Needed: the middle layer of a small servo's case, which holds the motor and carries off its heat, 1 W when holding a load. Datum: centre of the lower end, z up, y toward the output; mm.

- Clamped between two moulded layers, 20.2 x 40.5 with 0.7 corner radii, at z 0 and 15.2.
- Each layer has tabs reaching 1 mm in, 0.9 thick and 2 wide. Their outer faces lie at x ±8.8 (at y -3.3) and y 18.95 (at x ±4.7).
- Motor, 17 across, passes right through at (0, -10.3) and is inserted from above.
- Four 2 mm screws pass at (±8.1, ±18.25).
- A control board, 18.5 wide and 1 thick, from y -1 to 17.8, must be located inside the lower end. Its corners have 1 mm radii at y -1; at +y they are cut away round the two screws, 1.4 from the screws' centres.
- A potentiometer, 10 square with ears to x ±8.5, hangs at (0, 10.1) down to z 11.2.
- A grommet, 5.6 wide, rises 0.5 into the lower end at +y.
- 100,000 a year.

Nearly everything here runs straight along z, so one extruded section does most of the work. I use 6063, which extrudes well and conducts the motor's heat, then saw it, mill it to size and anodise it.

The motor lies in a 17.1 mm cradle, close enough to pass its heat on. The outer wall thins to 1.55 mm beside it and 1.4 mm behind it. A 1.1 mm wall parts the cradle from the bay for the board and the potentiometer, whose inner faces at x ±8.9 and y 19.05 give the tabs 0.1 mm of play.

The screws run in 2.3 mm channels that open inward through 1.4 mm slits, so the die needs no separate thin cores for them.

Three details are cut afterwards. The cradle gets a lead-in at the top. The lower end gets a recess 1.1 mm deep, with 0.1 mm of play round the board and a bevelled mouth, and a notch 5.8 mm wide for the grommet.

The part in build123d (millimetres):

```python
"""Middle case."""

import math
from build123d import *

CASE_W, CASE_L, CORNER_R = 20.2, 40.5, 0.7
WALL = 1.2
CASE_Z = 5.2
DECK_Z = 20.4
INNER_X, INNER_Y = CASE_W / 2 - WALL, CASE_L / 2 - WALL
MOTOR_Y = -10.3
SCREW_INSET = 2
SCREW_X, SCREW_Y = CASE_W / 2 - SCREW_INSET, CASE_L / 2 - SCREW_INSET
CASE_PLAY = 0.1
CRADLE_D, CRADLE_WALL, CRADLE_LEAD = 17.1, 1.1, 0.3
CHANNEL_D, CHANNEL_SLIT, CHANNEL_REACH = 2.3, 1.4, 4.2
CASE_EDGE = 0.15
SEAT_LEAD = 0.3
BOARD_W = 18.5
BOARD_FROM_Y = -1
BOARD_TO_Y = 17.8
BOARD_T = 1
BOARD_R = 1
BOARD_PLAY = 0.1
BOARD_Z = CASE_Z + BOARD_PLAY
BOARD_TOP_Z = BOARD_Z + BOARD_T
GROMMET_W = 5.6
CASE_NOTCH_H = 0.5
ON_BASE = (Align.CENTER, Align.CENTER, Align.MIN)
HANGING = (Align.CENTER, Align.CENTER, Align.MAX)


def corners(reach):
    """Four rounded patches that reach this far in from the case's corners."""
    with BuildSketch() as patches:
        with GridLocations(CASE_W, CASE_L, 2, 2):
            RectangleRounded(2 * reach, 2 * reach, reach - SCREW_INSET)
    return patches.sketch


def case_section(stock=0):
    """The middle case's extruded section: motor cradle, bay for the board, four open screw channels; stock is left outside and in the cradle."""
    with BuildSketch() as bay:
        with Locations((0, INNER_Y)):
            Rectangle(2 * INNER_X, INNER_Y - MOTOR_Y, align=(Align.CENTER, Align.MAX))
        with Locations((0, MOTOR_Y)):
            Circle(CRADLE_D / 2 + CRADLE_WALL, mode=Mode.SUBTRACT)
        add(corners(CHANNEL_REACH), mode=Mode.SUBTRACT)
        fillet([v for v in bay.vertices() if abs(v.X) > INNER_X - 0.01 or v.Y > INNER_Y - 0.01], 0.4)
    with BuildSketch() as section:
        RectangleRounded(CASE_W + 2 * stock, CASE_L + 2 * stock, CORNER_R + stock)
        add(bay.sketch, mode=Mode.SUBTRACT)
        with Locations((0, MOTOR_Y)):
            Circle(CRADLE_D / 2 - stock, mode=Mode.SUBTRACT)
        for x in (-1, 1):
            for y in (-1, 1):
                with Locations(Location((x * SCREW_X, y * SCREW_Y), math.degrees(math.atan2(-y, -x)))):
                    Circle(CHANNEL_D / 2, mode=Mode.SUBTRACT)
                    Rectangle(CHANNEL_REACH, CHANNEL_SLIT, align=(Align.MIN, Align.CENTER), mode=Mode.SUBTRACT)
    return section.sketch


def board_recess(wider=0):
    play = BOARD_PLAY + wider
    with BuildSketch() as plan:
        with Locations((0, (BOARD_FROM_Y + BOARD_TO_Y) / 2)):
            RectangleRounded(BOARD_W + 2 * play, BOARD_TO_Y - BOARD_FROM_Y + 2 * play, BOARD_R + play)
    return plan.sketch


height = DECK_Z - CASE_Z
with BuildPart() as case:
    extrude(case_section(), amount=height)
    chamfer([edge for face in case.faces().filter_by(Axis.Z) for edge in face.outer_wire().edges()], CASE_EDGE)
    # Lead-in for the motor
    with Locations((0, MOTOR_Y, height)):
        Cone(CRADLE_D / 2 - CRADLE_LEAD, CRADLE_D / 2 + CRADLE_LEAD, 2 * CRADLE_LEAD, align=HANGING, mode=Mode.SUBTRACT)
    # Recess for the board, with its lead-in, and the notch for the grommet
    extrude(board_recess(), amount=BOARD_TOP_Z - CASE_Z, mode=Mode.SUBTRACT)
    extrude(board_recess(SEAT_LEAD), amount=SEAT_LEAD, taper=45, mode=Mode.SUBTRACT)
    with Locations((0, CASE_L / 2 - WALL / 2)):
        Box(GROMMET_W + 2 * CASE_PLAY, WALL + 2 * CASE_PLAY, CASE_NOTCH_H, align=ON_BASE, mode=Mode.SUBTRACT)

result = case.part
```
